This is the turning part of the autoclave's quarter-turn drain tap: it shuts or opens a 5 mm passage. The datum is the point where the passage's horizontal axis crosses the spindle's vertical axis.

The body has a 12 mm bore from 7 mm below the datum, widening to 13 mm from 14.5 mm above it up to the body's top at 22 mm. A PTFE seat with a 120° cone, backed by an O-ring, presses on the spindle from one side at the datum. A 9 x 1.5 mm O-ring seals at 11 mm. A 2.5 x 16 mm pin at 17 mm runs in the body's slot, limits the turn and keeps the spindle in. The slot is on the seat's side and lets the pin's free end swing 45° to either side of the seat's axis; clockwise, seen from above, shuts the tap. The knob has a D-socket, 10.1 mm with its flat 4.05 mm from the axis, from 26 to 32 mm; an M5 screw enters 8 mm from above. Hot water to 126 °C, 0.165 MPa. 4,000 a year.

A conical seat seals on a sphere, so the lower end is a ball with a 5 mm cross hole. Ball and stem are one piece of 304, turned, then milled and drilled; hot water doesn't corrode it, and there is no joint to work loose.

The spindle goes in from the top. The ball and the journal above it are 11.92 mm, which slides in the 12 mm bore. A cove between them, down to a 7.5 mm neck, lets the ball's surface run out freely.

The O-ring's groove is 9.6 mm in diameter, so the 1.5 mm cord is squeezed to 1.2 mm. On the spindle the ring measures 12.6 mm and passes the 13 mm mouth unhurt. The journal is 12.8 mm there and guides the top.

The pin has a 2.5 mm cross hole at 17 mm. Steam pushes up with only 0.165 × 113 = 19 N, which the pin holds easily. The 10 mm end has a flat 4 mm from the axis and an M5 thread 9.5 mm deep.

The model, in OpenSCAD:

```openscad
// Tap spindle, shown shut, with the seat towards -X.

$fn = 96;
eps = 0.01;

M5 = 5;
PASSAGE = 5;
EDGE = 0.5;
RELIEF = 1.5;
BARREL_Z = [-13, 22];
BALL_D = 11.92;
JOURNAL_D = 12.8;
JOURNAL_Z = 15;
// the ball's flat foot and the cove above it
BALL_FOOT = -5;
COVE_D = 3;
COVE = (BALL_D + COVE_D) / 2 * cos(45) * [1, 1];
RING_Z = 11;
STOP_Z = 17;
STOP_PIN = [2.5, 16];
RING_GROOVE = [9.6, RING_Z - 1, RING_Z + 1];
SPINDLE_TOP = 32;
SPINDLE_END = 10;
SPINDLE_FLAT = 4;
SPINDLE_KEY = 6;
SPINDLE_TAP = 22.5;

ball_r = BALL_D / 2;
cove_r = COVE_D / 2;
groove_d = RING_GROOVE[0];
groove_z0 = RING_GROOVE[1];
groove_z1 = RING_GROOVE[2];
tangent = 45;  // angle where the ball runs into the cove

// Places children at r from the spindle's axis: their z points along the angle and their y up.
module on_wall(angle, z, r) {
    rotate(angle) translate([r, 0, z]) rotate([90, 0, 90]) children();
}

module rod(d, z0, z1) {
    translate([0, 0, z0]) cylinder(d = d, h = z1 - z0);
}

function arc(c, r, a0, a1, n, first = 0) =
    [for (i = [first:n]) let (a = a0 + (a1 - a0) * i / n) c + r * [cos(a), sin(a)]];

// ball, neck, journal and stud
module body() {
    rotate_extrude()
        polygon(concat(
            [[0, BALL_FOOT]],
            arc([0, 0], ball_r, asin(BALL_FOOT / ball_r), tangent, 32),
            arc(COVE, cove_r, 180 + tangent, 90, 27, first = 1),
            [
                [ball_r, COVE[1] + cove_r],
                [ball_r, groove_z0],
                [groove_d / 2, groove_z0],
                [groove_d / 2, groove_z1],
                [ball_r, groove_z1],
                [ball_r, JOURNAL_Z],
                [JOURNAL_D / 2, JOURNAL_Z],
                [JOURNAL_D / 2, BARREL_Z[1]],
                [SPINDLE_END / 2, BARREL_Z[1]],
                [SPINDLE_END / 2, SPINDLE_TOP - EDGE],
                [SPINDLE_END / 2 - EDGE, SPINDLE_TOP],
                [0, SPINDLE_TOP]
            ]
        ));
}

module flat() {
    translate([SPINDLE_FLAT, -SPINDLE_END / 2, SPINDLE_TOP - (SPINDLE_KEY + 1)])
        cube([4, SPINDLE_END, SPINDLE_KEY + 1 + eps]);
}

module passage() {
    rotate([90, 0, 0]) cylinder(d = PASSAGE, h = 40, center = true);
}

module stop_pin() {
    on_wall(135, STOP_Z, 0.2 - JOURNAL_D / 2)
        rod(STOP_PIN[0], -1, STOP_PIN[1]);
}

difference() {
    body();
    flat();
    rod(M5, SPINDLE_TAP, SPINDLE_TOP + eps);
    rod(4.2, SPINDLE_TAP - RELIEF, SPINDLE_TOP + eps);
    passage();
    stop_pin();
}
```
